- Deeper half of the case of an 18 mm wide, 277 V rail-mounted circuit breaker. It locates the working pieces, which are laid in from the open side.
- Datum: middle of the rail's front face; x to the rear, y up, in mm.
- Rail TH 35: hook the upper lip (y 17.5, 1 thick). A sliding catch 7.3 wide takes the lower lip.
- Front: 45 high, from x -44 to -65.
- Cover: held by 2.5 rivets at (-3.3, ±34), (-40.3, ±29), (-10, 12), (-58, 11.5).
- Pins, diameter 2: handle (-60.5, -11.5), swinging 84°; contact carrier (-43, 6), opening 18°, and on the same pin its drive plate, opening 24°. All three need stops.
- Clamp screws along x at y ±34.8, 3.5 N m, 6.5 wide blade; wires up to 8 thick enter from the ends.
- Arc chute 24.5 x 14 around (-15.3, -14); coil yoke x -41.8 to -31.1, y -20.6 to -3.
- Ends, y ±40.5: a barrier with a hinged screw cover snaps into each, by hooks with 0.8 barbs at x -39.5 (two, 3 wide) and x -1.1 (one, 7.3 wide).
- Clear window in the front, y 0.3 to 3. Upright M3 calibration screw at x -7.2, turned from the top; its nut lies at y 22.6 to 25.
- Arc gas must not blow through the joint. -25 to 55 °C.
- 200,000 a year.

The base has to insulate, stand close to an arc and hold many small pieces in place, so it is injection moulded in flame-retardant PA6 with 30 % glass.

It takes 12.8 of the 18 mm width. The pieces then drop into one deep tray, and the cover has little to align. Walls are 1.5 mm and ribs 1.1 mm. All ribs run along the mould's pull with 0.6° draft, and the end openings run out to the joint, so none needs a slide.

A lip 1 mm high and 0.7 mm thick rises from the edge into the cover and turns the gas's way through the joint. Round each rivet a sleeve rises 2.5 mm past the joint, which lengthens the surface path from live parts to the metal.

The rail hook reaches 1.7 mm behind the upper lip. The edges of the front opening stop the handle; a wall and a buttressed post inside stop the contact carrier and its drive plate.

The part in CadQuery (millimetres):

```python
"""Base."""

import math

import cadquery as cq

HALF = 9
SEAM = 3.8
END, NOSE, SHOULDER, FRONT, BACK = 40.5, 22.5, -44, -65, 5.5  # nose to DIN 43880
RAIL, RAIL_SLOT, CATCH, SLIDER_TRAVEL = 17.7, 1.2, 16, 2.4  # foot for the TH 35 rail, IEC 60715
WALL, RIB, LIP, DRAFT, PLAY = 1.5, 1.1, 1, 0.6, 0.1
FLOOR, NOSE_INSIDE, SHOULDER_INSIDE, BACK_INSIDE, PARTITION = HALF - WALL, 20.5, -42, BACK - WALL, 30
RIVETS = {(x, up * y): (6.6, 4.4) for x, y in ((-3.3, 34), (-40.3, 29)) for up in (1, -1)} | {(-10, 12): (10, 6), (-58, 11.5): (10, 6)}  # place: dish, bore
SOCKETS = {(-52, -17.7): (6, 4.4), (-5, -26.5): (6, 4.4)}  # for auxiliary units
RIVET_D, RIVET_SEAT, SLEEVE, SKIRT = 2.5, 7.6, 6.3, 2.2  # round each rivet the cover's skirt laps the base's sleeve, for creepage
SCREEN, SCREEN_TOP = [(-1.05, -25), (-1.05, -19.4), (-1.35, -19.1), (-1.35, 23.3)], 6.2  # reaches into the cover: 6.3 of creepage from runner and bracket to rail
WINDOW_LOW, WINDOW_HIGH, WINDOW_LEFT = 0.3, 3, -1
FRONT_HOOK, REAR_HOOK, BARB, VENT = -39.5, -1.1, 0.8, -3.9  # the faces that carry the barbs; the vent's front edge
HOOKS = ((-6, -3, FRONT_HOOK, -1), (3, 6, FRONT_HOOK, -1), (-3.65, 3.65, REAR_HOOK, 1))  # from and to across, face, the way the barb points
SPINDLE, DRUM, CHEEK, CHEEK_STEP, STEM, SWING = cq.Vector(-60.5, -11.5), 7.6, 10.2, 8.9, 1.9, 84
PIVOT, PIN_D, PIN_L, BOSS_D = cq.Vector(-43, 6), 2, 15.5, 4.2
PLATE_OPEN = 24
CARRIER_OPEN = 18
LATCHED = 11
PLATE_Z = (1, 2.6)
HUBS_Z = (-5.2, 6)
DRUM_Z = 3.6
PROP_R = 7.8
EYE_R = 4.2
CRANK_R = 6
CRANK_ANGLE = 131
FLAG_ANGLE, NOTCH_ANGLE = 192, 24
THICK, THIN, RUNNER_T, STRIP_W = 1.21, 0.91, 0.76, 7.4  # stock gauges
SCREW_Y = 34.8
TONGUE = -21.3
CAGE_T = 1.9
MOUTH = 8.2
SCREW_L = 13.5
HEAD_H = 2.4
DRIVER = 6.8
HEAD_X, JAW, POCKET_BACK, COLLAR = TONGUE - THICK / 2 - SCREW_L, TONGUE + THICK / 2, -9.8, 5.2
BIMETAL_AT = cq.Vector(-2.5, 17.5, -1.1)
FOOT = BIMETAL_AT.x - 3
SEAT_Y = 27.9
SEAT_RIBS = (-28, -23.7)
SEAT_TOPS = (-0.5, 1.8)
TIP_AT = cq.Vector(-23.5, 1.5)
CHUTE_FRONT = -28.3
RUNNER_Y = BIMETAL_AT.y - RUNNER_T / 2
ANVIL_Y = TIP_AT.y - THICK / 2
LAP = cq.Vector(SEAT_RIBS[0] - 0.6, SEAT_Y - (THICK + RUNNER_T) / 2)
LOWER_TERMINAL = [(TONGUE, -38.8), (TONGUE, -26), (CHUTE_FRONT, -26), (CHUTE_FRONT, -19)], THICK, STRIP_W, 1.2
FIXED_CONTACT = [(CHUTE_FRONT, -16), (CHUTE_FRONT, ANVIL_Y), (-14.9, ANVIL_Y), (-25.8, ANVIL_Y - 6.8)], THICK, STRIP_W, 1.2
ARC_RUNNER = [(-2.45, -22.5), (-2.45, -2.7), (-17.5, 8.5), (-17.5, 15.2), (FOOT, RUNNER_Y), (BIMETAL_AT.x, RUNNER_Y)], RUNNER_T, STRIP_W, 1
YOKE = [(-31.1, -3.45), (-41.3, -3.45), (-41.3, -20.15), (-31.1, -20.15)], THIN, 10, 0.5
CAGE_SIDE = (MOUTH + PLAY + CAGE_T) / 2
MOUTH_BACK = JAW + MOUTH + CAGE_T + 0.15
ADJUSTER = cq.Vector(-7.2, 22.6)  # the calibration screw's nut; screwed in, the screw tilts the bimetal toward the trip lever
CORE_Y = YOKE[0][0][1] - THIN / 2
CORE_L = 4.1
AIR_GAP = 3.2
PLUNGER_L = 9.5
PLUNGER_Y = CORE_Y - CORE_L - AIR_GAP
CHUTE_AT = cq.Vector(-15.25, -14)
CHUTE_H = 14
LINER_TOP = 5.1
HOOD = 15.3
SLOT_WALL = -27.8


def turned(point, angle):
    x, y, _ = cq.Vector(point).toTuple()
    c, s = math.cos(math.radians(angle)), math.sin(math.radians(angle))
    return cq.Vector(x * c - y * s, x * s + y * c)


def polar(radius, angle):
    return turned((radius, 0), angle)


CRANK = polar(CRANK_R, CRANK_ANGLE)
LATCH_PIN = cq.Vector(-PROP_R, PROP_R)
CASE_PEG = cq.Vector(10, -1.5)
PLATE_STOP = PIVOT + turned((12.5, 2.3), FLAG_ANGLE + PLATE_OPEN)
BLOCK_TOP = 2.6
SPRING_SEAT = cq.Vector(-9, 1.5, -2.2)
SLIDER_SEAT = cq.Vector(1.1, -32)
LINK = PIVOT + turned(LATCH_PIN + turned((0, -EYE_R), -LATCHED), PLATE_OPEN) - SPINDLE - CRANK
SLIDER_SPRING = 0.4, 2.6, 11, 12, 10


# An outline is a list of corners, counterclockwise; a third number rounds that corner.


def corner_radius(corner):
    return corner[2] if len(corner) == 3 else 0


def grown(corners, amount):
    """The outline with all its sides moved outward."""
    points = [cq.Vector(c[0], c[1]) for c in corners]
    moved = []
    for i, point in enumerate(points):
        u = (point - points[i - 1]).normalized()
        v = (points[(i + 1) % len(points)] - point).normalized()
        x, y, _ = (point + cq.Vector(u.y + v.y, -u.x - v.x) * (amount / (1 + u.dot(v)))).toTuple()
        radius = corner_radius(corners[i])
        if radius:
            radius += amount if u.cross(v).z > 0 else -amount
        moved.append((x, y, radius))
    return moved


def loop(corners, z):
    """The outline as a closed wire at height z."""
    points = [cq.Vector(c[0], c[1], z) for c in corners]
    bends = []
    for i, point in enumerate(points):
        radius = corner_radius(corners[i])
        if not radius:
            bends.append((point, point, point))
            continue
        u = (points[i - 1] - point).normalized()
        v = (points[(i + 1) % len(points)] - point).normalized()
        half = u.getAngle(v) / 2
        reach = radius / math.tan(half)
        middle = point + (u + v).normalized() * (radius / math.sin(half) - radius)
        bends.append((point + u * reach, middle, point + v * reach))
    edges = []
    for (_, _, last), (start, middle, end) in zip(bends[-1:] + bends, bends):
        if (start - last).Length > 1e-6:
            edges.append(cq.Edge.makeLine(last, start))
        if (end - start).Length > 1e-6:
            edges.append(cq.Edge.makeThreePointArc(start, middle, end))
    return cq.Wire.assembleEdges(edges)


def rect(x0, x1, y0, y1):
    y0, y1 = sorted((y0, y1))
    return [(x0, y0), (x1, y0), (x1, y1), (x0, y1)]


def ribbon(points, width, inside, outside, end):
    """The outline of a strip along the points, with the radii inside and outside its bends and at its ends."""
    steps = [(b - a).normalized() for a, b in zip(points, points[1:])]
    left, right = [], []
    for i, (point, u, v) in enumerate(zip(points, steps[:1] + steps, steps + steps[-1:])):
        across = cq.Vector(-u.y - v.y, u.x + v.x) * (width / 2 / (1 + u.dot(v)))
        if i in (0, len(points) - 1):
            radii = end, end
        else:
            radii = (inside, outside) if u.cross(v).z > 0 else (outside, inside)
        for row, place, radius in ((left, point + across, radii[0]), (right, point - across, radii[1])):
            row.append((place.x, place.y, radius))
    return right + left[::-1]


def band(width, *points):
    """A round-ended rib or arm along the points."""
    points = [cq.Vector(p) for p in points]
    first, last = (points[1] - points[0]).normalized(), (points[-1] - points[-2]).normalized()
    points[0] = points[0] - first * (width / 2)
    points[-1] = points[-1] + last * (width / 2)
    return ribbon(points, width, 0, width / 2, width / 2)


def strip_edge(points, thickness, radius):
    """A bent strip seen on its edge; radius is that of its middle line."""
    return ribbon([cq.Vector(p) for p in points], thickness, radius - thickness / 2, radius + thickness / 2, 0)


def prism(corners, z0, z1, taper=0):
    """An outline extruded from z0 to z1; with a taper it narrows on the way."""
    if not taper:
        return cq.Solid.extrudeLinear(loop(corners, min(z0, z1)), [], cq.Vector(0, 0, abs(z1 - z0)))
    far = grown(corners, -abs(z1 - z0) * math.tan(math.radians(taper)))
    return cq.Solid.makeLoft([loop(corners, z0), loop(far, z1)], True)


def disc(diameter, at, z0, z1, taper=0):
    """A round prism."""
    place, height = cq.Vector(at), abs(z1 - z0)
    foot = cq.Vector(place.x, place.y, min(z0, z1))
    if not taper:
        return cq.Solid.makeCylinder(diameter / 2, height, foot)
    near, far = diameter / 2, diameter / 2 - height * math.tan(math.radians(taper))
    low, high = (near, far) if z0 < z1 else (far, near)
    return cq.Solid.makeCone(low, high, height, foot)


def revolved(at, *corners):
    return cq.Workplane("XZ", origin=(at[0], at[1], 0)).polyline(corners).close().revolve(360, (0, 0, 0), (0, 1, 0)).val()


def group(shapes):
    return cq.Workplane().newObject(shapes)


def side_recesses():
    """The rivet dishes, and the sockets, notches and rebates that auxiliary units clip to."""
    face, seat = -HALF, -RIVET_SEAT
    cuts = [revolved(at, (0, face), (dish / 2, face), (dish / 2 - 0.1, face + 0.4), (bore / 2, face + 0.7), (bore / 2 - 0.1, seat), (0, seat))
            for at, (dish, bore) in (RIVETS | SOCKETS).items()]
    cuts += [prism(band(3.2, (-62, 19.4), (-62, 23)), face, face + 0.7), prism(band(3, (SHOULDER, 37), (SHOULDER, 38.5)), face, face + 1.2)]
    for up in (1, -1):
        cuts += [prism(rect(-63.3, -42.5, up * 21.2, up * 23), face, face + 0.5),
                 prism(band(3, *[SPINDLE + polar(r, 180 + up * NOTCH_ANGLE) for r in (9.7, 12)]), face, face + 1.8)]
    return cuts


def case_form():
    """The solid outside of the base."""
    def front(up):
        return [(SHOULDER, up * END), (SHOULDER, up * 28.3), (SHOULDER + 0.5, up * 28), (SHOULDER + 0.5, up * 24.6), (SHOULDER, up * 24.3),
                (SHOULDER, up * NOSE), (-57.7, up * NOSE), (-57.7, up * 22.1), (FRONT, up * 22.1, 1.3)]
    profile = [(0, RAIL), (RAIL_SLOT, RAIL), (BACK, 19.2), (BACK, 27), (2, END), *front(1), *front(-1)[::-1],
               (1.7, -END), (1.7, -44), (BACK, -44), (BACK, -19.6), (4.7, -18.5), (RAIL_SLOT, -RAIL), (0, -RAIL)]
    rail_hook = [(RAIL_SLOT, 19), (RAIL_SLOT, CATCH + 0.3), (1.7, CATCH - 0.2), (2.7, CATCH - 0.2), (4.6, 19.5)]
    return (
        cq.Workplane(obj=prism(profile, SEAM, -HALF, DRAFT))
        .union(group([disc(2 * CHEEK, SPINDLE, SEAM, -HALF, DRAFT)]))
        .faces("<Z").edges().chamfer(0.25)
        .union(group([prism(rail_hook, SEAM, -FLOOR, DRAFT)]))
    )


def case_inside():
    return [(-WALL, 19.5), (BACK_INSIDE, 20.5), (BACK_INSIDE, 26.8), (0.8, END - WALL),
            (SHOULDER_INSIDE, END - WALL), (SHOULDER_INSIDE, NOSE_INSIDE), (FRONT + WALL, NOSE_INSIDE, 0.6),
            (FRONT + WALL, -NOSE_INSIDE, 0.6), (SHOULDER_INSIDE, -NOSE_INSIDE), (SHOULDER_INSIDE, WALL - END),
            (BACK_INSIDE, WALL - END), (BACK_INSIDE, -19.5), (-WALL, -19.5)]


def lip():
    """The base's edge reaches into the cover, so that no gas blows through the seam"""
    top = SEAM + LIP
    gaps = [disc(d, at, SEAM, top) for d, at in ((18, SPINDLE), (4, (3.8, -18.6)), *[(6.9, at) for at in RIVETS])]
    return prism(grown(case_inside(), 0.7), SEAM, top).cut(prism(case_inside(), SEAM, top), *gaps)


def case_ribs():
    """Each rib's top and its line"""
    x, y = ADJUSTER.x, ADJUSTER.y
    spring, bobbin = PIVOT + SPRING_SEAT, PLUNGER_Y - PLUNGER_L - 1.6
    over, under = (CHUTE_AT.y + way * ((CHUTE_H + RIB) / 2 + PLAY) for way in (1, -1))
    ribs = [(SEAM, (x - 3.4, PARTITION), (x - 3.4, y - 0.65), (x + 3.4, y - 0.65), (x + 3.4, y + 2.9)), (SEAM, (x - 3.3, y + 3), (4.3, y + 3)),  # nut pocket
            (-3.3, (x, y - 0.5), (x, y + 2.9)),
            (SEAT_TOPS[0], (SEAT_RIBS[0], PARTITION - PLAY), *[(at, 24.4) for at in SEAT_RIBS], (SEAT_RIBS[1], PARTITION - PLAY)),  # seat of terminal and bracket
            *[(-SEAM, (at, SEAT_Y), (at, PARTITION - PLAY)) for at in SEAT_RIBS],
            (SEAM, (-24.6, PLAY - PARTITION), (-24.6, -23.8), (-17, -23.8), (-12, PLAY - PARTITION)),  # leads the gas past the lower terminal to the vent
            (SEAM, (-1.05, -19), (-1.05, -35), (0.55, -36.9), (0.55, -39.3)), (SEAM, (-1, SLIDER_SEAT.y - 0.5), (1.8, SLIDER_SEAT.y - 0.5)),  # slider's channel
            (-1.5, (SLIDER_SEAT.x, SLIDER_SEAT.y + SLIDER_SPRING[4] - SLIDER_TRAVEL - 0.5), (SLIDER_SEAT.x, SLIDER_SEAT.y + 1.7)),  # guides its spring, and stops it
            (-SEAM, (-1.2, over), (CHUTE_FRONT, over), (CHUTE_FRONT, under), (-1.2, under)),  # chute's pocket
            (-SEAM, (-39.6, bobbin + PLAY), (-39.6, -2.4)), (-SEAM, (-43, -11.5), (-39.7, -11.5)),  # yoke's seat
            (-1.5, (SHOULDER_INSIDE + PLAY, bobbin), (-33, bobbin)),  # keeps the bobbin and its core in the yoke
            (LINER_TOP, (TIP_AT.x, 0.1), (TIP_AT.x, -4.2)), (LINER_TOP, (-28, -1), (-20.2, -1)),  # carries the fixed contact inside its loop, out of the arc
            (-2.7, (-2.65, under), (-4.3, under)), (LINER_TOP, (-4.8, 0.4), (-10.5, 4.65)),  # hold the runner, whose loop gives for calibration
            (LINER_TOP, (SLOT_WALL, HOOD), (-18.8, HOOD)), (-1.4, (SLOT_WALL, 2.6), (SLOT_WALL, HOOD - PLAY)),  # shield bimetal and lock from the arc
            (-LINER_TOP, (-24.5, 3), (-24.5, 12.5), (-19, 12.5), (-19, 6.5), (-5.5, -3.5), (-17, -3.5)),  # liner's bed
            (-6.7, (-60, -1), (-52, -1)),  # keeps the link in its eyes
            (spring.z - 2, (spring.x, 18.8), (spring.x, 17.4))]
    for way in (1, -1):
        y, captive = way * SCREW_Y, HEAD_X - HEAD_H - 0.8
        ribs += [(SEAM, (-38.3, way * PARTITION), (POCKET_BACK, way * PARTITION), (POCKET_BACK, way * 39.3)),  # terminal's pocket
                 (-(CAGE_SIDE + CAGE_T / 2 + 0.2), (HEAD_X + 0.8, y), (POCKET_BACK - PLAY, y)),  # guides the cage
                 (SEAM, (HEAD_X + 0.65, way * PARTITION), (HEAD_X + 0.65, way * 39.3)),  # under the screw's head: takes the screwdriver's push
                 (-DRIVER / 2, (captive, y - 0.9), (captive, y + 0.9)), (-DRIVER / 2, (captive - PLAY, y), (-42.3, y)),  # keep the screw captive
                 (SEAM, (spring.x + way * 2.6, 21), (spring.x + way * 2.6, 18.5))]  # opening spring's pocket
    return ribs


def strip_seat():
    """Pinches the lap of terminal and bracket, so that no load on the wire reaches the bimetal"""
    low, high, top = LAP.y - RUNNER_T / 2 + 0.045, SEAT_Y + THICK / 2 - 0.045, SEAT_TOPS[0]
    return [prism(rect(LAP.x - 1, TONGUE, low, high), top, -(STRIP_W / 2 + PLAY)), prism(rect(LAP.x - 1, TONGUE, low - 0.3, high + 0.3), top, top - 0.6, 35)]


def end_openings():
    """The openings that reach into both shells"""
    cuts = [([(VENT - 1.6, -38.5), (VENT, -39.5), (VENT, -41), (REAR_HOOK + PLAY, -41), (REAR_HOOK + PLAY, -38.5)], FLOOR)]  # the chute's vent
    for up in (1, -1):
        cuts += [(rect(JAW - PLAY, MOUTH_BACK, up * 38.5, up * 41), COLLAR + PLAY),  # wire mouth: 35 mm2, or a comb's pin
                 (rect(FRONT_HOOK - PLAY, FRONT_HOOK + RIB + BARB + 0.3, up * 38.5, up * 41), HOOKS[1][1] + 2 * PLAY)]
    return [prism(edge, SEAM + LIP, -depth, DRAFT) for edge, depth in cuts]


def shell():
    """The case with its ribs, bosses and seats."""
    floor = -FLOOR
    bosses = ((SPINDLE, 5.4, -(DRUM_Z + 0.2)), (PIVOT, BOSS_D, HUBS_Z[0] - 0.15))  # the thick one is the handle spring's arbor

    rooms = [prism(room, SEAM, floor, DRAFT) for room in (case_inside(), band(2.2, SPINDLE + CRANK, SPINDLE + CRANK + LINK * (1 / 3)), rect(1, 4.1, -45, -END))]
    rooms.append(disc(14.2, SPINDLE, SEAM, floor, DRAFT))
    rooms.append(prism(rect(-75, FRONT, -25, 2), SEAM, -5.8, DRAFT).cut(disc(2 * CHEEK_STEP, SPINDLE, SEAM, -5.8, -DRAFT)))
    body = case_form().cut(group(rooms))

    body = body.union(group([prism(band(RIB, *line), floor, top, DRAFT) for top, *line in case_ribs()]))
    body = body.union(group([disc(bore + 2, at, floor, -6.1) for at, (_, bore) in (RIVETS | SOCKETS).items()]))

    inside = prism(case_inside(), SEAM, SKIRT - PLAY)
    body = body.cut(group([disc(6.95, at, SEAM, SKIRT - PLAY).intersect(inside) for at in RIVETS]))
    body = body.union(group([revolved(at, (0, floor), (2.47, floor), (2.33, SLEEVE - 0.35), (2.15, SLEEVE), (0, SLEEVE)) for at in RIVETS]))
    body = body.union(group([disc(d, at, floor, top, DRAFT) for at, d, top in bosses]))

    body = body.cut(group([disc(RIVET_D + 0.45, at, SLEEVE, -HALF, DRAFT) for at in RIVETS]
                          + [disc(PIN_D - 0.02, at, top, -PIN_L / 2) for at, _, top in bosses]
                          + [disc(1.2, SPINDLE + polar(CHEEK_STEP - 0.05, 180 + up * NOTCH_ANGLE), SEAM, -HALF) for up in (1, -1)]))  # for a sealing wire
    body = body.cut(group([disc(PIN_D + 0.7, at, top, top - 0.5, 45) for at, _, top in bosses]))

    slots = [(strip_edge(points, thickness + 0.3, inner + thickness / 2), width) for points, thickness, width, inner in (LOWER_TERMINAL, FIXED_CONTACT, ARC_RUNNER, YOKE)]
    slots.append((rect(JAW - THICK - 0.15, JAW + 0.15, PARTITION - 1, PARTITION + 1), STRIP_W))
    body = body.cut(group([prism(edge, LINER_TOP, -(width / 2 + PLAY), DRAFT) for edge, width in slots]))
    return body.cut(group(strip_seat() + side_recesses()))


base = shell().union(group([lip(), prism(band(RIB, *SCREEN), -FLOOR, SCREEN_TOP, DRAFT)]))
carrier_stop = [(PIVOT + turned(corner, CARRIER_OPEN)).toTuple() for corner in rect(8.6, 8.6 + WALL, BLOCK_TOP - 0.04, 11.6)]
base = base.union(group([
    prism(carrier_stop, -FLOOR, -1.4, DRAFT),  # stops the carrier
    disc(2.55, PLATE_STOP, -FLOOR, PLATE_Z[1] - PLAY, DRAFT),  # stops the plate, with a buttress behind it
    prism(band(RIB, PLATE_STOP, PLATE_STOP + polar(5, FLAG_ANGLE + PLATE_OPEN + 90)), -FLOOR, PLATE_Z[1] - PLAY, DRAFT),
    disc(2, SPINDLE + CASE_PEG, -FLOOR, -4.6),
]))

openings = [[(SPINDLE + turned((along, way * (STEM + 0.05)), 180 + way * SWING / 2)).toTuple() for along, way in ((4, -1), (16, -1), (16, 1), (4, 1))],  # handle's stops
            rect(0.5, 4.1, -20, -17), rect(1.6, 4.1, -41, -38),  # slider
            rect(ADJUSTER.x - 1.7, ADJUSTER.x + 1.7, 21, ADJUSTER.y), rect(ADJUSTER.x - 1.7, ADJUSTER.x + 1.7, ADJUSTER.y + 2.3, 27),
            rect(REAR_HOOK - RIB - BARB - 0.3, REAR_HOOK + PLAY, 38.5, 41)]
for up in (1, -1):
    openings += [rect(-45, -41.5, up * (SCREW_Y - DRIVER / 2), up * (SCREW_Y + DRIVER / 2 + PLAY)),  # screwdriver
                 [(x, up * y) for x, y in ((MOUTH_BACK - 0.2, 38.5), (MOUTH_BACK + 1, 39.8), (VENT - 1, 39.8), (VENT - 1, 41), (MOUTH_BACK - 0.2, 41))][::up],  # cage's tail
                 rect(-45, SHOULDER + 0.7, up * (NOSE + PLAY), up * 25.6)]  # lets a nail under the screw cover's lip
base = base.cut(group([disc(2 * DRUM + 0.6, SPINDLE, SEAM + LIP, -SEAM, DRAFT)]
                      + [prism(opening, SEAM + LIP, -SEAM, DRAFT) for opening in openings] + end_openings()))
base = base.cut(group([prism(rect(ADJUSTER.x - 1.1, ADJUSTER.x + 1.1, 38.5, 41), SEAM + LIP, -1.1, DRAFT)]))  # for the calibration key, with the terminal shut
base = base.cut(group([prism(rect(HEAD_X - 0.5, HEAD_X + 2, y - 2.8, y + 2.8), SEAM, -2.75, DRAFT) for y in (SCREW_Y, -SCREW_Y)]))  # screw's shank
window = [(FRONT - 1, WINDOW_LOW - 0.2), (FRONT + 2, WINDOW_LOW + 0.4), (FRONT + 2, WINDOW_HIGH - 0.4), (FRONT - 1, WINDOW_HIGH + 0.2)]
base = base.cut(group([prism(window, SEAM + LIP, WINDOW_LEFT, DRAFT)]))

result = base
```
